- Closes the back of a joint inside a robot's forearm, and carries the forearm's shape on into the arm that rises at one side.
- Datum: the elbow's axis, with x along the forearm and y towards the side arm.
- It sits on a cast seat, about 94 mm across, with four M3 threads on a 68 mm circle: two on the seat's middle line and one to each side. The seat is at x = 146 on that line, and its draft of 1.5° drops it by 1.2 mm towards both sides.
- A circuit board behind it, 53 mm in diameter, has plugs that reach x = 150.1.
- The side arm's inner face starts at y = 47, and is cast with draft.
- A bundle of thin cables leaves the board 15 mm to one side of the axis and climbs into the side arm at about y = 50.
- A camera's cable, 1.8 mm thick, comes loose through the middle of the board, reaches x = 151.2 and runs on beside that bundle.
- Takes knocks only, but must look like part of the arm. Screws mustn't stand out, since the wrist swings in front.
- Cold, with condensation. 120 a year.

Its outside has to follow a casting's curves and its inside has to clear plugs and cables. At 120 a year that suits resin printing: the free shape costs nothing extra and needs no mould. It is printed seat down, on supports that also carry the pocket's flat roof. They are sanded off the seat, and their other marks stay hidden inside. Then it is painted grey like the arm.

Most of the front is flat at x = 153. A round pocket, 57 mm in diameter, leaves a 1.5 mm wall there and 1.4 mm of air above the board's plugs. The camera's cable has only 0.3 mm, but it lies loose and can give way. Towards the side arm the front sweeps up in an arc to x = 183. It follows the forearm's outer skin and stays 1 mm off the side arm's drafted face, which allows for casting tolerance.

The sweep also makes room for the cables. A channel 12 mm wide runs under it from the pocket into the side arm, on the bundle's line.

The underside follows the seat's draft, so of the four M3 screws the two on the middle line bear on 3.5 mm of resin and the two at the sides on 4.4 mm. Their heads are sunk and end half a millimetre below the flat face.

The part in CadQuery (millimetres):

```python
"""Forearm cover. Closes J4's back, and sweeps up into the side arm."""

import math
import cadquery as cq

CLEAR = 3.4  # clearance holes for M3, ISO 273
FOREARM = 455
ROLL_FACE = 93  # where the forearm begins, from the elbow's axis
FOREARM_ROWS = ((ROLL_FACE, -46, 46, 46, 2), (119, -47, 59, 47, 2.1), (149, -47, 77, 47, 2.2), (188, -28, 96, 45, 2.4), (235, 0, 108, 42, 2.6),
                (300, 22, 113, 39, 2.8), (390, 36, 113, 36, 3), (425, 40, 112.5, 35, 3), (FOREARM, 42, 101, 35, 3))
COVER_SEAT, COVER_FACE, COVER_PCD, COVER_HOLE, COVER_WAY = 146, 153, 68, 57, 15  # J4's rear cover, and the height of the cable way under it
FOREARM_INSIDE = ((COVER_SEAT, 47), (185, 50))  # the side arm's inner face
DRAFT = math.tan(math.radians(1.5))


def across(x):
    """The plane square to X at x; its own axes are Y and Z."""
    return cq.Workplane("YZ", origin=(x, 0, 0))


def link_section(x, y0, y1, depth, n):
    """Outline of a cast link across X; n is 2 for an ellipse and more for a fuller one. Both halves lean in from the parting by the draft."""
    y, half, lean, edges = (y0 + y1) / 2, (y1 - y0) / 2, DRAFT * depth * min(1, n - 2), []
    turns = [k * math.pi / 400 for k in range(401)]
    rise = [abs(math.sin(t)) ** (2 / n) if 0 < k < 400 else 0 for k, t in enumerate(turns)]
    for high in (depth, -depth):
        fine = [cq.Vector(x, y + (half - lean * r) * math.copysign(abs(math.cos(t)) ** (2 / n), math.cos(t)), high * r) for t, r in zip(turns, rise)]
        run = [0]
        for a, b in zip(fine, fine[1:]):
            run.append(run[-1] + (b - a).Length)
        points = [fine[0]]
        for k in range(1, 12):
            s = run[-1] * k / 12
            i = sum(r <= s for r in run) - 1
            points.append(fine[i] + (fine[i + 1] - fine[i]) * ((s - run[i]) / (run[i + 1] - run[i])))
        points.append(fine[-1])
        ways = [cq.Vector(0, -lean, way * high).normalized() * (run[-1] / 12) for way in (1, -1)]
        edges.append(cq.Edge.makeSpline(points, tangents=ways, parameters=list(range(13)), scale=False))
    return cq.Wire.assembleEdges(edges)


def link_sections(rows, count=16):
    """Sections at even steps on curves through the rows."""
    rates = [[(v - u) / (b[0] - a[0]) for u, v in zip(a, b)] for a, b in zip(rows, rows[1:])]
    slopes = [rates[0], *([2 * p * q / (p + q) if p * q > 0 else 0 for p, q in zip(a, b)] for a, b in zip(rates, rates[1:])), rates[-1]]
    sections = []
    for i in range(count):
        x = rows[0][0] + (rows[-1][0] - rows[0][0]) * i / (count - 1)
        k = min(sum(r[0] <= x for r in rows) - 1, len(rows) - 2)
        h = rows[k + 1][0] - rows[k][0]
        t = (x - rows[k][0]) / h
        _, y0, y1, depth, n = ((1 + 2 * t) * (1 - t) ** 2 * a + t * (1 - t) ** 2 * h * p + t * t * (3 - 2 * t) * b + t * t * (t - 1) * h * q
                               for a, b, p, q in zip(rows[k], rows[k + 1], slopes[k], slopes[k + 1]))
        sections.append(link_section(x, y0, y1, depth, n))
    return sections


def forearm_scoop(inset=0):
    """Sections of the room that the forearm leaves for the wrist to swing in."""
    sections = []
    (back, y0), (front, y1) = FOREARM_INSIDE
    for z in (-60, 0, 60):
        lean = DRAFT * abs(z)
        points = [(back - lean, -70, z), (back - lean, y0 + inset + lean, z), (front, y1 + inset + lean, z), (front, -70, z)]
        sections.append(cq.Wire.makePolygon([cq.Vector(*p) for p in points], close=True))
    return sections


cover = (
    cq.Workplane("XY")
    .moveTo(COVER_FACE + 30, 47)
    .lineTo(COVER_FACE + 30, 60)
    .lineTo(COVER_SEAT - 5, 60)
    .lineTo(COVER_SEAT - 5, -60)
    .lineTo(COVER_FACE, -60)
    .lineTo(COVER_FACE, 6)
    .tangentArcPoint((COVER_FACE + 30, 47), relative=False)
    .close()
    .extrude(55, both=True)
    .intersect(cq.Workplane(obj=cq.Solid.makeLoft(forearm_scoop(-1), True)))
    .intersect(cq.Workplane(obj=cq.Solid.makeLoft(link_sections(FOREARM_ROWS))))
)

cable_way = (
    cq.Workplane("XY", origin=(0, 0, COVER_WAY))
    .polyline([(COVER_SEAT - 2, 10), (COVER_FACE - 1.5, 10), (COVER_FACE + 2, 30), (COVER_FACE + 12, 44), (COVER_FACE + 12, 52), (COVER_SEAT - 2, 52)])
    .close()
    .extrude(6, both=True)
)

cover = (
    cover.cut(across(COVER_FACE - 1.5).circle(COVER_HOLE / 2).extrude(-8))
    .cut(cable_way)
    .cut(across(COVER_SEAT - 2).polarArray(COVER_PCD / 2, 0, 360, 4).circle(CLEAR / 2).extrude(6))
    .cut(across(COVER_SEAT + 3.5).polarArray(COVER_PCD / 2, 0, 360, 4).circle(6.2 / 2).extrude(30))
)

result = cover
```
